- Joins a wafer loader's head to its carriage, through a slot in a cover.
- Datum: the process tube's axis, y = z = 0; x along the travel, from the furnace's face with the loader fully in; y toward the carriage.
- Slot: z = -128 to -114, at y = 138.
- Carriage: underside z = -116, from y = 150 to 176 and x = 190 to 420; M6 × 20 screws from above at x = 220, 305 and 390, y = 164, heads at z = -106.
- Adjusting plate: 15 thick, x = 205 to 405, y = ±100, lies on the arm at z = -116. M10 × 25 lock screws at x = 384, y = ±79.
- A knob bar, 10 wide, is welded on top in front, y = -126 to -116.
- A hose chain's end lies at x = 173, y = 144 to 152, and must be taken along.
- Load: 230 N at y = 0, with 140 N m of twist about y from the long overhang.
- Clean room, wiped; 48 a year.

The slot is 14 mm high and the arm may not touch it, so a flat plate 10 mm thick fits, with 2 mm free above and below. The length of the screws suits it too: M6 and M10 both find 10 mm of thread, with tips flush below.

Thin plate is poor in twist, so I make it wide: x = 200 to 410. At the lock screws about 200 mm remains, and 140 N m gives 3 × 140 000 / (200 × 10²) = 21 MPa. Bending at the carriage, 230 N × 150 mm, adds about 10 MPa. Stainless steel 304 carries that easily, is stiffer than aluminium, takes the bar's weld and stands wiping.

Laser cutting gives the outline in one pass, then the holes are tapped. The front corners are rounded to 15 mm, as people reach past them. At the carriage end a horn reaches out to x = 170 beside the chain, so that a tie can hold it.

The model, in FreeCAD:

```python
"""Loader arm."""

import math

import FreeCAD as App
import Part
from FreeCAD import Vector


def span(start, size):
    return tuple(sorted((start, start + size)))


def grid(us, vs):
    return [(u, v) for u in us for v in vs]


def spread(count, pitch, middle=0):
    return [middle + (k - (count - 1) / 2) * pitch for k in range(count)]


def screws(d, length, spots, z):
    """Like screws whose heads bear at these spots of the face at z."""
    return d, length, [Vector(x, y, z) for x, y in spots]


ARM_X, ARM_Y, ARM_Z = (200, 410), (-128, 176), (-126, -116)
ARM_SCREWS = screws(6, 20, grid(spread(3, 85, sum(ARM_X) / 2), [164]), ARM_Z[0] + 20)
TABLE_Z = span(ARM_Z[1], 15)
LOCK_SCREWS = screws(10, 25, grid([384], spread(2, 158)), TABLE_Z[1])
HOSE_HORN = ((170, ARM_X[0]), (152, 162))


def rounded(*corners):
    """A polygon of corners (u, v) or (u, v, radius)."""
    points = [Vector(corner[0], corner[1], 0) for corner in corners]
    bends = []
    for k, corner in enumerate(corners):
        point = points[k]
        if len(corner) == 2:
            bends.append([point])
            continue
        radius = corner[2]
        before = (points[k - 1] - point).normalize()
        after = (points[(k + 1) % len(points)] - point).normalize()
        half = before.getAngle(after) / 2
        setback = radius / math.tan(half)
        middle = point + (before + after).normalize() * (radius / math.sin(half) - radius)
        bends.append([point + before * setback, middle, point + after * setback])
    edges = []
    for k, bend in enumerate(bends):
        if len(bend) == 3:
            edges.append(Part.Arc(*bend).toShape())
        edges.append(Part.LineSegment(bend[-1], bends[(k + 1) % len(bends)][0]).toShape())
    return Part.Face(Part.Wire(edges))


def drill(places, d, depth):
    return [Part.makeCylinder(d / 2, depth, at - Vector(0, 0, depth)) for at in places]


def tap(row):
    d, length, places = row
    return drill(places, d, length + d / 2)


def make_loader_arm():
    (left, right), (front, back), ((tip, _), horn) = ARM_X, ARM_Y, HOSE_HORN
    outline = rounded(
        (left, front, 15),
        (right, front, 15),
        (right, back),
        (left, back),
        (left, horn[1], 5),
        (tip, horn[1], 4),
        (tip, horn[0], 4),
        (left, horn[0], 18),
    )
    outline.translate(Vector(0, 0, ARM_Z[0]))
    arm = outline.extrude(Vector(0, 0, ARM_Z[1] - ARM_Z[0]))
    return arm.cut(tap(ARM_SCREWS) + tap(LOCK_SCREWS))


result = make_loader_arm()
Part.show(result)
```
